A walking robot's foot rolls 30 degrees each way on a servo at the heel and on this pivot at the toe. It has to run dry and quietly in dusty classrooms.

Datum: z runs along the pivot's axis toward the toes, z = 0 is the outer face of the ankle's front wall; mm.

- Ankle wall: aluminium, z = -1.5 to 0, with a hole of 6.0. The pivot stays fixed in it.
- Foot upright: aluminium, z = 2 to 3.5, with a hole of 6.0. It turns on the pivot.
- A servo case stands behind the wall at z = -6.
- The servo at the heel already fixes the foot along the axis, so the pivot must leave it some end play.
- Load: 32 N across the axis, with the robot's whole weight on the tip of one foot.
- 1,000 a year.

Acetal slides on aluminium without grease, and the load is small: 32 / (5.9 × 1.5) = 3.6 MPa on the upright's edge. At 1,000 a year I turn it from bar, which needs no mould.

From the wall outward: a spigot of 6.08 mm presses into the 6.0 hole. A collar, 10 mm across and 1.6 mm thick, seats on the wall and keeps the two plates apart; as the gap is 2 mm, the foot has 0.4 mm of end play. Then a journal of 5.9 mm carries the upright with 0.1 mm of play and stands 0.8 mm proud of it.

A press fit in 1.5 mm of sheet could work loose, so behind the wall a 5 mm groove takes a standard retaining clip. The tail ends at z = -3.55, well clear of the servo. Both ends have a 0.3 mm lead-in, and a 3.5 mm bore runs through.

The model, in build123d:

```python
"""Ankle pivot. A hollow pin: pressed into the ankle's front below z = 0 and clipped behind it, with a thrust collar and a journal for the toe upright."""

from build123d import *

T = 1.5
PIVOT_BORE = 3.5
PIVOT_D, PIVOT_COLLAR, PIVOT_GAP, PIVOT_PLAY, PIVOT_FLOAT = 6, 10, 2, 0.1, 0.4
CLIP_GROOVE = 5
CLIP_T = 0.7


def outline(corners, mode=Mode.ADD):
    """A polygon in the open sketch; a corner's third number is its radius."""
    with BuildSketch() as drawn:
        Polygon(*[c[:2] for c in corners], align=None)
        for x, y, radius in (c for c in corners if len(c) == 3):
            fillet(drawn.vertices().sort_by_distance((x, y, 0))[0], radius)
    add(drawn.sketch, mode=mode)


PIVOT_LEAD, PIVOT_PRESS, PIVOT_TAIL = 0.3, 0.08, 1.2
SPIGOT_R, JOURNAL_R = (PIVOT_D + PIVOT_PRESS) / 2, (PIVOT_D - PIVOT_PLAY) / 2
COLLAR_T, PIVOT_END = PIVOT_GAP - PIVOT_FLOAT, PIVOT_GAP + T + 0.8
GROOVE_TOP = -T - 0.1
GROOVE_FOOT = GROOVE_TOP - CLIP_T - 0.05
PIVOT_START = GROOVE_FOOT - PIVOT_TAIL

with BuildPart() as part:
    with BuildSketch(Plane.XZ):
        outline([(PIVOT_BORE / 2, PIVOT_START), (JOURNAL_R - PIVOT_LEAD, PIVOT_START), (JOURNAL_R, PIVOT_START + PIVOT_LEAD), (JOURNAL_R, GROOVE_FOOT),
                 (CLIP_GROOVE / 2, GROOVE_FOOT), (CLIP_GROOVE / 2, GROOVE_TOP), (JOURNAL_R, GROOVE_TOP), (SPIGOT_R, GROOVE_TOP + PIVOT_LEAD), (SPIGOT_R, 0),
                 (PIVOT_COLLAR / 2, 0), (PIVOT_COLLAR / 2, COLLAR_T), (JOURNAL_R, COLLAR_T), (JOURNAL_R, PIVOT_END - PIVOT_LEAD),
                 (JOURNAL_R - PIVOT_LEAD, PIVOT_END), (PIVOT_BORE / 2, PIVOT_END)])
    revolve(axis=Axis.Z)

result = part.part
```
